A furnace door's locking ring must stay locked until the chamber is safe to open. A sprung bolt, drawn back by a solenoid, blocks a flag on the ring. You are designing what holds the solenoid to the vessel.

Depths count rearward from the door's seal plane, radii from the vessel's axis. The vessel's wall has a radius of 786 mm. The flag spans radii 890 to 925 and ends at a depth of 157; the ring itself ends at 135. Fixed stops beside the flag reach back to 160.

The solenoid has a threaded nose, M30x1.5 and 20 mm long, and a case of 50 mm diameter behind it. The 16 mm bolt projects 20 mm beyond the nose and withdraws fully. Its axis belongs at radius 910, with 1 mm between bolt and flag.

If the cylinders are driven against the latch, the flag pushes sideways with 5.28 kN m / 0.91 m = 5.8 kN. Make 20 a year.

The bolt's reach decides where the bracket stands. With its front face at a depth of 162 mm, the bolt's tip lies at 142: it overlaps the flag by 15 mm when locked, yet stays 7 mm clear of the ring. Drawn back, it clears the flag by 5 mm. The bracket also misses the stops by 2 mm. That is too little for a weld bead, so the foot's front edge stays unwelded where a stop stands before it; the rear edge is welded over its full length.

A 20 mm plate takes the whole length of the nose's thread. It ends at radius 940, which leaves 15 mm of steel above the 30 mm hole, and tapers from about 125 mm at the vessel to 60 at the top. The foot follows the vessel's round.

A blocked ring bends the foot with 5,800 × 124 / (20 × 125² / 6) = 14 MPa, well within S355, which also welds to the vessel.

The plate is laser-cut without the hole. Hole and thread are cut after welding, at the place measured from the locked ring's flag, so that weld distortion cannot use up the 1 mm between bolt and flag.

The model, in CadQuery:

```python
"""Latch bracket. The vessel's axis runs along y; y = 0 is the plate's middle, 172 mm behind the door's seal plane."""

import cadquery as cq

SEAM = 0.1  # fit-up gap on curved faces that are welded
BORE_R = 750
SHELL_WALL = 10
WATER_GAP = 14
JACKET_WALL = 12
SHELL_R = BORE_R + SHELL_WALL
JACKET_R = SHELL_R + WATER_GAP
OUTER_R = JACKET_R + JACKET_WALL
BLOCK_THICK = 20
BLOCK_CORNER = 10
SENSOR_R = 910
LATCH_NOSE = 30
STOP_FOOT = 130


def tapered(foot, low, top, high):
    """The outline of a lug that narrows from its foot to its top."""
    return [(-foot / 2, low), (foot / 2, low), (top / 2, high), (-top / 2, high)]


result = (
    cq.Workplane("XZ")
    .polyline(tapered(STOP_FOOT, JACKET_R, 2 * LATCH_NOSE, SENSOR_R + LATCH_NOSE))
    .close()
    .extrude(BLOCK_THICK / 2, both=True)
    .edges("|Y and >Z")
    .fillet(BLOCK_CORNER)
    .moveTo(0, 0)
    .circle(OUTER_R + SEAM)
    .cutThruAll()
    .moveTo(0, SENSOR_R)
    .circle(LATCH_NOSE / 2)
    .cutThruAll()
)
```
